Two parallel links push a clamp's crank round through this pin, with the crank between them.

- Crank eye, measured from the pin's middle plane: ±5 mm wide, lined with a hardened bush of 14.34 mm bore; the pin turns in it with 0.04 mm play
- Links: 6 mm thick, holes 13.00 mm, inner faces 5.1 mm from the middle; no movement allowed between link and pin
- Housing walls: 11.5 mm from the middle on both sides, and the pin sweeps past them
- Load: 8.8 kN at the crank, half from each link
- Grease from assembly only; 3 million cycles
- Quantity: 2,500 a year

The pin turns in a hard bush, so it must be as hard itself: 100Cr6, turned, hardened to 62 HRC and ground.

A straight pin would let the links creep inward and pinch the crank. This one is 14.3 mm in the middle and 13.03 mm at the ends, so each link is pressed home against a shoulder 5.1 mm from the middle. That leaves 0.1 mm beside the crank on each side, with no gauge needed. The 0.03 mm press holds the links fast without a head or ring, for which the housing has no room.

The pin ends flush with the links, 22.2 mm long overall, 0.4 mm clear of each wall. With the load spread over the eye, the middle bends with 4.4 kN × 5.6 mm = 25 N m, or 86 MPa. Chamfers of 0.5 mm lead both ends into the links.

The model, in FreeCAD:

```python
"""Crank pin."""

import FreeCAD as App
import Part
from FreeCAD import Vector

LEAD_IN = 0.5
LINK_HOLE = 13
PIVOT_D = 14.3
PIN_PRESS = 0.03
TONGUE = 10
LINK_THICKNESS = 6
SIDE_PLAY = 0.1
LINK_Y = TONGUE / 2 + SIDE_PLAY + LINK_THICKNESS / 2
CRANK_PIN_LENGTH = 2 * LINK_Y + LINK_THICKNESS


def half_section(points):
    """The half section of a round piece about Z, from (diameter, z) corners."""
    corners = [Vector(d / 2, 0, z) for d, z in points]
    return Part.Face(Part.makePolygon(corners + corners[:1]))


def both_ends(points):
    """Corners for z above zero, completed by their mirror image."""
    return [(d, -z) for d, z in reversed(points)] + points


PIN_SEAT_D, PIN_SHOULDER = LINK_HOLE + PIN_PRESS, TONGUE / 2 + SIDE_PLAY
PIN_SEAT = [(PIVOT_D, PIN_SHOULDER), (PIN_SEAT_D, PIN_SHOULDER), (PIN_SEAT_D, CRANK_PIN_LENGTH / 2 - LEAD_IN)]
CRANK_PIN_END = [*PIN_SEAT, (PIN_SEAT_D - 2 * LEAD_IN, CRANK_PIN_LENGTH / 2)]
end = CRANK_PIN_END

pin = half_section(both_ends([*end, (0, end[-1][1])])).revolve(Vector(0, 0, 0), Vector(0, 0, 1), 360)

result = pin
Part.show(result)
```
